The brush head of a robot vacuum floats on the floor with two rollers turning in it. This part closes the head from below, carries it on the floor and keeps the rollers in. Coordinates are from the robot's centre at floor level: x forward, y left, z up.

- Rollers: axes at x −4 and −40, z 17.5, from y −100 to 90. The front one is 33.6 mm across, the rear one 37. Their end plugs, 26 mm across, taper to 12 over the last 1.2 mm.
- Head housing: underside at z 8, x −62 to 18, y −105.5 to 93. At y −65 and 55 it has ledges 12 mm wide, 1.3 mm proud front and rear, with tops at z 21.
- A gearbox from y 93 to 108 comes down to z 3.4.
- Roller-end collars, 14 mm square, must be held up at z 10.5.
- A rubber lip, 1 × 6.5 × 190 mm, wipes the floor behind the rear roller.
- Chassis opening: x −69 to 23.5, y −109 to 111, at z 19. Ahead of x 41 the robot's belly is at z 13.5.
- Load: 5 N on the floor, and up to 40 N rearward at a door strip.
- Staff remove it often, without tools.
- 4,000 a year.

A 2.5 mm plate with one large opening, 69 × 190 mm, leaves both rollers free. Runners at its ends touch the floor and set the roller height. The right one is a 3.2 mm blade. The left one has to pass under the gearbox, so it is a hollow shoe with a 2.5 mm sole.

In front, a ramp rises to z 14, just above the belly's level, so a door strip lifts the head instead of catching it. A groove behind the opening takes the rubber lip, and low pads hold up the collars.

Four snap hooks bend by 0.9 mm to pass the ledges. Over about 13.8 mm of free length the strain is 1.5 × 1.6 × 0.9 / 13.8² = 1.1%, which suits PC-ABS. Their undersides slope, so the guard pulls off by hand. A push from the front bears on the ledges near the hooks' roots.

The hooks don't hold the guard sideways. By them alone it would slide to the right as the robot turns, and after 0.6 mm its left edge would rub on the rollers' end plugs. So two ribs on the plate, 1.5 mm thick and 3 mm high, stand astride the front ledge at y 55. They are 12.4 mm apart, and stop the guard after 0.2 mm either way.

It is injection moulded. Windows under the hooks let the core form the barbs without slides.

CAD program (CadQuery, mm):

```python
"""Guard."""

import math
import cadquery as cq

DRAFT = 1
RIB_DRAFT = 0.6
WALL = 2.5
HEAD_Y = -5
ROLLER_X = (-4, -40)
ROLLER_D = 35
ROLLER_LENGTH = 190
Z_ROLLER = ROLLER_D / 2
Z_HEAD_RIM = 8
TROUGH, HEAD_ENDS = (-62, 18), (-105.5, 93)
HEAD_MID = sum(ROLLER_X) / 2
HEAD_DEPTH = 12.5
COLLAR = 14
GUARD_HOOKS, Z_GUARD_LEDGE = (-65, 55), 21
RUNNER_X, GUARD_NOSE, SQUEEGEE_X, SQUEEGEE = (-54, 0), (38, 14), -60, (6.5, 1)  # the runners' flat; x and z of the ramp's tip

Y_GEARS = HEAD_ENDS[1]
Y_HEAD_COVER = Y_GEARS + HEAD_DEPTH + WALL
ROLLER_ENDS = (HEAD_Y - ROLLER_LENGTH / 2, HEAD_Y + ROLLER_LENGTH / 2)

(rear, front), (heel, toe), low = TROUGH, RUNNER_X, Z_HEAD_RIM - WALL


def block(x0, x1, y0, y1, start, end, draft=DRAFT, radius=0):
    """A rectangle, true at the level start, drawn out to end and narrowing by the draft."""
    sketch = cq.Sketch().rect(x1 - x0, y1 - y0)
    if radius:
        sketch = sketch.vertices().fillet(radius).reset()
    return (
        cq.Workplane("XY", origin=((x0 + x1) / 2, (y0 + y1) / 2, start))
        .placeSketch(sketch)
        .extrude(end - start, taper=draft)
    )


def profile(points, y0, y1):
    """A closed outline in x and z, drawn out from y0 to y1."""
    return cq.Workplane("XZ", origin=(0, y1, 0)).polyline(points).close().extrude(y1 - y0)


def round_flat(body, heel_radius, toe_radius):
    """Rounds both ends of a runner's flat."""
    body = body.edges("|Y and <Z").edges("<X").fillet(heel_radius)
    return body.edges("|Y and <Z").edges(">X").fillet(toe_radius)


def runner(y0, y1):
    """The side of the runners that carry the head. The left one is a shoe under the gearbox."""
    side = profile(
        [
            (rear - 3, Z_HEAD_RIM),
            (rear - 3, low),
            (heel, 0),
            (toe, 0),
            (front + 1.5, Z_HEAD_RIM - 0.9),
            (front + 1.5, Z_HEAD_RIM),
        ],
        -120,
        120,
    )
    return round_flat(side, 6, 12).intersect(block(-99, 99, y0, y1, Z_HEAD_RIM, 0))


def shoe_room():
    side = profile(
        [(rear + 2.5, Z_HEAD_RIM), (heel + 1, WALL), (toe - 0.4, WALL), (front - 3.3, Z_HEAD_RIM)],
        0,
        Y_HEAD_COVER + 5,
    )
    return round_flat(side, 4, 10).intersect(
        block(-99, 99, Y_GEARS - 0.4, Y_HEAD_COVER + 5, Z_HEAD_RIM, 0)
    )


def guard_ramp(thickness):
    """The ramp that lifts the head over a sill."""
    (x, z), root = GUARD_NOSE, (front + 3.3, low)
    return profile(
        [root, (x, z), (x, z + thickness * 0.6), (x - 2, z + thickness * 0.6), (root[0], root[1] + thickness)],
        HEAD_ENDS[0] + 2,
        Y_GEARS - 4,
    )


def mirrored(solid):
    return solid.mirror("YZ", (HEAD_MID, 0, 0), union=True)


def guard_window(y):
    """The core reaches through these to form the barbs."""
    x, z = front + 1.4, Z_GUARD_LEDGE
    ramp = profile([(x - 3, 0), (x + 1, 0), (x + 1, z - 1.2), (x - 3, z + 2.8)], -100, 100)
    grow = (z + 0.8 - low) * math.tan(math.radians(RIB_DRAFT))
    pin = block(x - 1.5 - grow, x + grow, y - 5.1 - grow, y + 5.1 + grow, low, z + 0.8, RIB_DRAFT)
    return mirrored(pin.intersect(ramp))


def guard_hook(y):
    x, z = front + 1.4, Z_GUARD_LEDGE
    hook = profile(
        [
            (x, low + 1),
            (x + 1.8, low + 1),
            (x + 1.4, z + 4),
            (x + 0.3, z + 4),
            (x - 1, z + 1.3),
            (x - 1, z + 0.8),
            (x, z - 0.2),
        ],
        y - 6,
        y + 6,
    )
    return mirrored(hook.intersect(block(0, 40, y - 5, y + 5, low, z + 5)))


guard = block(rear - 4.5, front + 4.5, HEAD_ENDS[0] - 2, Y_GEARS - 0.4, Z_HEAD_RIM, low, 25, radius=3)
guard = guard.cut(block(ROLLER_X[1] - 17, ROLLER_X[0] + 16, *ROLLER_ENDS, Z_HEAD_RIM, low, radius=2))
guard = (
    guard.union(runner(ROLLER_ENDS[0] - 3.4, ROLLER_ENDS[0] - 0.2))
    .union(runner(ROLLER_ENDS[1] + 0.2, Y_HEAD_COVER).cut(shoe_room()))
    .union(guard_ramp(WALL))
)

groove = (SQUEEGEE_X, SQUEEGEE_X + SQUEEGEE[1])
guard = guard.union(
    block(groove[0] - 1.4, groove[1] + 1.4, ROLLER_ENDS[0] - 1, ROLLER_ENDS[1] + 1, low, low - 1.5, 5)
).cut(block(*groove, ROLLER_ENDS[0] - 0.1, ROLLER_ENDS[1] + 0.1, low - 1.5, SQUEEGEE[0], 0))

for x in ROLLER_X:
    for y in (HEAD_ENDS[0] + 0.4, Y_GEARS - 2.1):
        guard = guard.union(block(x - 6, x + 6, y, y + 1.6, Z_HEAD_RIM, Z_ROLLER - COLLAR / 2 - 0.1))

# ribs astride the left front ledge keep the guard from sliding sideways on to the rollers' ends
for y in (GUARD_HOOKS[1] + 6.2, GUARD_HOOKS[1] - 7.7):
    guard = guard.union(block(front + 0.5, front + 3, y, y + 1.5, Z_HEAD_RIM, Z_HEAD_RIM + 3, RIB_DRAFT))

for y in GUARD_HOOKS:
    guard = guard.union(guard_hook(y))
for y in GUARD_HOOKS:
    guard = guard.cut(guard_window(y))

result = guard
```
